The long edges of a table top need a covering that looks like its face, a cherry-patterned phenolic laminate 0.8 mm thick. Two per top, so 600 a year.

Each edge is flat and upright, 900 mm long and 31.6 mm high, and shows three layers: face laminate, board and backing. From the middle of the edge, the underside is flat to 400 mm either way. It then rises in a convex arc of 150 mm radius to the ends at 450 mm, where 7 mm of height remain. All three layers are to be hidden, and the covering must finish level with the top's surface and underside.

The panel's width will be adjusted to your thickness. Sleeves, hands and chair arms rub along this edge every day, and it is wiped with a damp cloth.

The surest match for the face is the face's own laminate, so the strip is the same 0.8 mm high-pressure sheet with the same pattern. It also stands up to rubbing and damp, and needs no second material in stock.

The strip has the full outline of the panel's edge, undercut ends included, so that it hides all three layers. A thin sheet cannot be placed exactly while the glue is wet. It is therefore routed a few millimetres over size, glued on, and trimmed to the panel with a router.

Cut laminate is sharp. All the outer edges get a 0.4 mm bevel, half the sheet's thickness, which leaves 0.4 mm of square edge against the panel. The bevel exposes the laminate's dark inside as a fine line round the edge.

The part in CadQuery (millimetres):

```python
"""Edge strip. It covers all three layers of the panel; its glued side lies on y = 0."""

import cadquery as cq

TOP_L = 900
CORE_T = 30
LAMINATE = 0.8  # high-pressure laminate
ARRIS = 0.4  # bevel that takes the sharpness off the laminate's edges
LIP = 7  # height of the short edges above the undercut
UNDERCUT_L, UNDERCUT_R = 50, 150  # length and radius of the convex undercut
TOP_T = CORE_T + 2 * LAMINATE
FLAT_L = TOP_L - 2 * UNDERCUT_L  # of the underside


def top_profile():
    """The top's long side, with its underside on z = 0."""
    return (
        cq.Workplane("XZ")
        .moveTo(-FLAT_L / 2, 0)
        .radiusArc((-TOP_L / 2, TOP_T - LIP), UNDERCUT_R)
        .lineTo(-TOP_L / 2, TOP_T - ARRIS)
        .lineTo(-TOP_L / 2 + ARRIS, TOP_T)
        .lineTo(TOP_L / 2 - ARRIS, TOP_T)
        .lineTo(TOP_L / 2, TOP_T - ARRIS)
        .lineTo(TOP_L / 2, TOP_T - LIP)
        .radiusArc((FLAT_L / 2, 0), UNDERCUT_R)
        .close()
    )


strip = top_profile().extrude(LAMINATE).faces("<Y").edges().chamfer(ARRIS)

result = strip
```
